- A portable energy meter sits in a box with a clear polycarbonate cover. This part hides the wiring around the meter and leaves the meter's face in view.
- Datum: centre of the cover's flat ceiling, x across, y along.
- The ceiling measures 76.1 x 170.1 mm. At each corner a screw tower takes away the area beyond x = 23.2 and y = 70.2, with a 9.3 mm radius.
- The meter's label, 71 x 44.5 mm, lies centred 1.25 mm below the ceiling. Its display is 40 x 16 mm, centred at x = -2.
- Two keys, 6 x 5.5 mm at x = 27, y = ±4, end 0.5 mm below the ceiling.
- It must be opaque, and flame-rated because 400 V parts lie underneath.
- It carries no load. The box is dry inside and hangs outdoors, in sun, at -20 to +40 °C.
- 10,000 a year.

Only a thin opaque layer is needed, and it has 1.25 mm of height above the label. I use self-adhesive PC film, 0.5 mm thick, which leaves 0.75 mm of air. It expands with the polycarbonate cover it is bonded to.

The outline follows the ceiling about 0.6 mm inside its edges, so the film can be laid by hand without riding up a wall. That gives 75 x 169 mm, with a rounded notch at each screw tower.

The window is 69 x 44.5 mm. It is as long as the label but 2 mm narrower, which leaves a 3 mm strip on each side; a window of the label's full width would leave only 2 mm, and such strips stretch and tear more easily while the film is peeled and laid. Both keys stand inside the window, so the film does not touch them.

The part is flat and has no fine detail, so a steel-rule die cuts outline and window in one stroke.

CAD program (CadQuery, mm):

```python
"""Mask."""

import cadquery as cq

BOX_W = 86
BOX_L = 180
CORNER_R = 10.5
RIM_W = 4.6
ROOM_R = 1.5
TOWER_D = 18
MASK_T, MASK_INSET, MASK_WINDOW = 0.5, 5.5, 69
LABEL_L = 44.5


def seal_line(inset, height):
    """The box's outline, set in, and led inside the four screws."""
    tower = TOWER_D / 2 - RIM_W + inset
    towers = (
        cq.Workplane("XY")
        .rarray(BOX_W, BOX_L, 2, 2)
        .rect(2 * (CORNER_R + tower), 2 * (CORNER_R + tower))
        .extrude(height)
        .edges("|Z")
        .fillet(tower)
    )
    return (
        cq.Workplane("XY")
        .rect(BOX_W - 2 * inset, BOX_L - 2 * inset)
        .extrude(height)
        .cut(towers)
        .edges("|Z")
        .edges(">X or <X or >Y or <Y")
        .fillet(ROOM_R + RIM_W - inset)
    )


window = (
    cq.Workplane("XY")
    .rect(MASK_WINDOW, LABEL_L)
    .extrude(MASK_T)
    .edges("|Z")
    .fillet(0.5)
)
mask = seal_line(MASK_INSET, MASK_T).cut(window)

result = mask
```
